Mains supply and controller sit in the front of a plate store's base, right below the place where people handle samples. This cover closes that space, keeps a spilt plate out and comes off for service. In mm from the carousel axis at bench level (x right, y back, z up):
- Tray: sides x -257/318, rims' top z 119, M4 threads at x -246/307, y -232/-75. Front lip's face y -256.5, M4 threads at x -117/178, z 50. Underside z 30. Two shelves, top z 119, reach 56 mm in from the sides at y -242 to -212.
- Corner panels: the outer 46 mm on both sides, back to y -238.5. Their profile continues across the cover: upright at y -258 to z 92.5, leaning back 25° to z 120.5.
- Deck: front edge y -61, with a 2 mm thick sponge strip stuck to it, z 119 to 122.
- Platter: turns overhead, underside z 134.

The cover needs its own earth lead. It bears no load beyond wiping with 70% ethanol. We build 150 a year.

Every joint above the electrics could leak, so top, slope and apron are one sheet with two bends. It is 1.5 mm DC01 steel, laser-cut, folded and powder coated.

The top is the full 575 mm wide and rests on the tray's rims. Slope and apron are 482 mm wide and fit between the corner panels with 0.5 mm on each side; behind those panels the gap is 0.3 mm.

These seams are not tight by themselves. The tray's shelves lie under the 0.3 mm gaps, but nothing backs the 0.5 mm ones on the slope, and a spill could run through them beside the mains parts. Both 0.5 mm seams are therefore closed over their whole length with a bead of neutral-cure silicone once the cover is screwed down. It is 6 mm wide, but stops at the flange of the mains inlet, which stands 1 mm from the left seam. The bead is cut for service and then renewed.

The rear edge stops 1.4 mm from the deck. The 2 mm sponge is squeezed by 0.6 mm there, which closes the gap without a screw along that edge. The edge hangs free for 535 mm between the rims, but nobody can lean on its middle: the platter, 255 mm in radius, covers all but 50 mm beside the right rim, and the 13.5 mm under it (134 - 120.5) is too low for a hand.

Four 5.5 mm holes on top and two in the apron give M4 screws 0.75 mm all round and still hide under a 7.6 mm button head. The usual 4.5 mm would give 0.25 mm, too little for folding errors: two bends of the cover and three of the tray lie between the rims' threads and the lip's, and at 0.2 mm each they typically add up to 0.45 mm (0.2 x √5). The cover is pushed back until the apron meets the tray's lip, and only then screwed down: 0.3 mm too far forward, where its top meets the corner panels, it would leave 1.7 mm at the deck and squeeze the 2 mm sponge by only 0.3 mm. The top face lies 13.5 mm under the platter, which leaves room for low screw heads.

Paint insulates, and the cover is touchable metal over mains parts. A 4 mm hole at (0, -120) therefore takes a pressed-in stud for the earth lead. The stud goes in before coating; its thread and a 12 mm circle round it on the underside are masked, so that the lead's tag sits on bare steel.

CAD program (CadQuery, mm):

```python
"""Cover."""

from math import radians, tan
import cadquery as cq

LEFT = -257
RIGHT = 318
FRONT = -258
MIDDLE = (LEFT + RIGHT) / 2
SHEET = 1.5  # thickness and inside bend radius
FLOOR, BASE_TOP = 30, 119
COVER_TOP = BASE_TOP + SHEET
BEVEL, BEVEL_Z = 25, 92.5
BEVEL_Y = FRONT + (COVER_TOP - BEVEL_Z) * tan(radians(BEVEL))
CORNER_W, CORNER_Y, SEAM, TOP_SEAM = 46, -238.5, 0.5, 0.3  # SEAM is closed with silicone after fitting
SEAL_GAP = 1.4
RIM_X = (LEFT + 11, RIGHT - 11)
COVER_SCREWS = [(x, FRONT + y) for x in RIM_X for y in (26, 183)]
APRON_SCREWS = [(MIDDLE + x, 50) for x in (-147.5, 147.5)]
COVER_EARTH = (0, -120)
DECK_FRONT = -61
SCREW_HOLE = 5.5  # for M4, with room for folding errors

inset = CORNER_W + SEAM
back = DECK_FRONT - SEAL_GAP

# Corners of the folded section, outside and inside the sheet
outer = [(BEVEL_Y, COVER_TOP), (FRONT, BEVEL_Z)]
inner = [
    (BEVEL_Y + SHEET * tan(radians(90 - BEVEL) / 2), BASE_TOP),
    (FRONT + SHEET, BEVEL_Z - SHEET * tan(radians(BEVEL) / 2)),
]


def bends(corners):
    """The two bend edges through the given section corners."""
    a, b = [cq.selectors.NearestToPointSelector((MIDDLE, y, z)) for y, z in corners]
    return a + b


cover = (
    cq.Workplane("YZ", origin=(LEFT + inset, 0, 0))
    .polyline([(back, COVER_TOP), *outer, (FRONT, FLOOR), (FRONT + SHEET, FLOOR), *inner[::-1], (back, BASE_TOP)])
    .close()
    .extrude(RIGHT - LEFT - 2 * inset)
    .edges(bends(outer))
    .fillet(2 * SHEET)
    .edges(bends(inner))
    .fillet(SHEET)
)

top = cq.Workplane("XY", origin=(LEFT, CORNER_Y + TOP_SEAM, BASE_TOP)).box(
    RIGHT - LEFT, back - CORNER_Y - TOP_SEAM, SHEET, centered=False
)
cover = cover.union(top)

deck = cq.Workplane("XY", origin=(0, 0, BASE_TOP))
apron = cq.Workplane("XZ", origin=(0, FRONT, 0))
cover = (
    cover.cut(deck.pushPoints(COVER_SCREWS).circle(SCREW_HOLE / 2).extrude(SHEET))
    .cut(apron.pushPoints(APRON_SCREWS).circle(SCREW_HOLE / 2).extrude(-SHEET))
    .cut(deck.pushPoints([COVER_EARTH]).circle(4 / 2).extrude(SHEET))
)

result = cover
```
